- Encloses the optics of a laser head: keeps dust out and stray light in. It must come off for service with both end plates in place.
- Datum: the beam's axis, which is level.
- Bench below: 107 mm wide, 654 long, 20 thick, underside 71 below the axis. M4 threads at mid-thickness in both sides, 47, 327 and 607 mm from its front.
- End plates: 659 mm from shoulder to shoulder, each with a step 2.5 long and 1.8 deep for the cover's edge. The step is round, radius 62.2, to 25 degrees below the axis, then draws in to flat sides 53.2 from the middle.
- Four 8 mm rods run lengthwise, 53.5 mm sideways and 22.5 above and below the axis.
- Indoors; 40 a year.

Removal is the hard part. The rods reach 57.5 mm from the middle and the steps 62.2 mm, while the cover must close to 53.5 mm at the bench. Two half-shells would solve that but add a seam that can leak light. I make one sheet and let it spring: each skirt opens about 9 mm and rides up over steps and rods. In 1.5 mm aluminium I estimate 70 MPa for that, under half of yield, so it closes again.

The sheet is 5052-H32, which rolls and bends without cracking. It is rolled to 64 mm outside radius, drawn in below the axis and run down as straight skirts, 110 mm over the outside, which lie on the bench's sides. The bottom is open.

At 658.4 mm long it has 0.3 mm at each end, and it laps 2.2 mm over each step, so there is no straight gap for light. Three 4.5 mm holes a side meet the bench's threads. It is powder-coated black.

The model, in OpenSCAD:

```openscad
// Head cover.

$fn = 96;
eps = 0.01;

CLEARANCE_M4 = 4.5;
POST_TOP = 976;
POST_CAP_T = 8;
SHELF_T = 20;
SHELF_Z = POST_TOP + POST_CAP_T;
SHEET = 1.5;
BEAM_Z = 1075;
HEAD_R = 64;
HEAD_SKIRT = 55;
HEAD_TUCK = 25;
HEAD_BOTTOM = SHELF_Z + SHELF_T - BEAM_Z;
BENCH_T = 20;
BENCH_FRONT = 94;
BENCH_REAR = 748;
LAP = 2.5;
SKIRT_SCREW_Y = row(3, 280, (BENCH_FRONT + BENCH_REAR) / 2);
SEAM = 0.6;

length = BENCH_REAR - BENCH_FRONT + 2 * LAP - SEAM;

function row(count, pitch, middle = 0) =
    [for (k = [0 : count - 1]) middle + (k - (count - 1) / 2) * pitch];

function arc(centre, r, from, to, steps) =
    [for (i = [0 : steps])
        let (a = from + (to - from) * i / steps)
        centre + r * [cos(a), sin(a)]];

// Round over the beam, with straight skirts beside the bench.
module head_outline(inset = 0, bottom = HEAD_BOTTOM) {
    r = HEAD_R - inset;
    skirt = HEAD_SKIRT - inset;
    x = r * cos(HEAD_TUCK);
    y = -r * sin(HEAD_TUCK);
    waist = y - (x - skirt) / tan(HEAD_TUCK);
    bend = 8 + inset;
    side = concat(
        [[skirt, bottom]],
        arc([skirt + bend, waist - bend * tan(HEAD_TUCK / 2)],
            bend, 180, 180 - HEAD_TUCK, 8)
    );
    polygon(concat(
        side,
        arc([0, 0], r, -HEAD_TUCK, 180 + HEAD_TUCK, 116),
        [for (i = [len(side) - 1 : -1 : 0]) [-side[i][0], side[i][1]]]
    ));
}

difference() {
    translate([0, BENCH_FRONT - LAP + SEAM / 2 + length, 0])
        rotate([90, 0, 0])
            linear_extrude(length)
                difference() {
                    head_outline();
                    head_outline(SHEET, HEAD_BOTTOM - eps);
                }

    // Screw holes through both skirts
    for (y = SKIRT_SCREW_Y)
        translate([0, y, HEAD_BOTTOM + BENCH_T / 2])
            rotate([0, 90, 0])
                cylinder(d = CLEARANCE_M4, h = 2 * (HEAD_SKIRT + eps), center = true);
}
```
